A hopper trolley must slow down before its end buffers, 12 machines a year. It travels 8,560 mm. Two inductive switches on the fixed bridge, 8,530 mm apart and placed symmetrically about that travel, have to sense it. Design the target they see; one target serves both.

Datum is the top outer edge of the trolley's side beam, which has a flat steel top 60 mm wide. The switches look straight down, 50 mm outside that edge, with their faces 88 mm above it. Their barrels are 30 mm across and their range is 15 mm. Each must switch at least 150 mm before the buffer and stay on right up to it. A girder flange runs 80 mm outside the edge, and the trolley wanders 2.5 mm sideways.

At either buffer the switch stands 15 mm past the target's middle. A 300 mm target therefore covers it for the last 150 + 15 = 165 mm at both ends.

The shape is a length of 80 x 80 x 6 angle turned upside down. One leg stands on the beam and the other reaches outward at the top, 80 mm up, which leaves 8 mm to the switch face, about half the range. The leg's tip is 70 mm outside the beam's edge: 20 mm past the switch's axis, so the whole barrel is covered, and 10 mm short of the girder flange, well over the sideways wander.

Inductive switches see mild steel best, and S235 welds to the beam. It needs two saw cuts and no holes.

The part in CadQuery (millimetres):

```python
"""Switch flag, drawn other way up than it stands: the leg that the switches see lies at the bottom, with the heel at the origin.
On the trolley Y points outward and Z down, and the heel is 80 above the beam's top outer edge and 10 inside it."""

import cadquery as cq


def angle(w, h, wall):
    return {"w": w, "h": h, "wall": wall}


BRACKET = angle(80, 80, 6)
FLAG_L = 300


def make_switch_flag():
    w, h, wall = BRACKET["w"], BRACKET["h"], BRACKET["wall"]
    return (
        cq.Workplane("YZ")
        .polyline([(0, 0), (w, 0), (w, wall), (wall, wall), (wall, h), (0, h)])
        .close()
        .extrude(FLAG_L / 2, both=True)
    )


result = make_switch_flag()
```
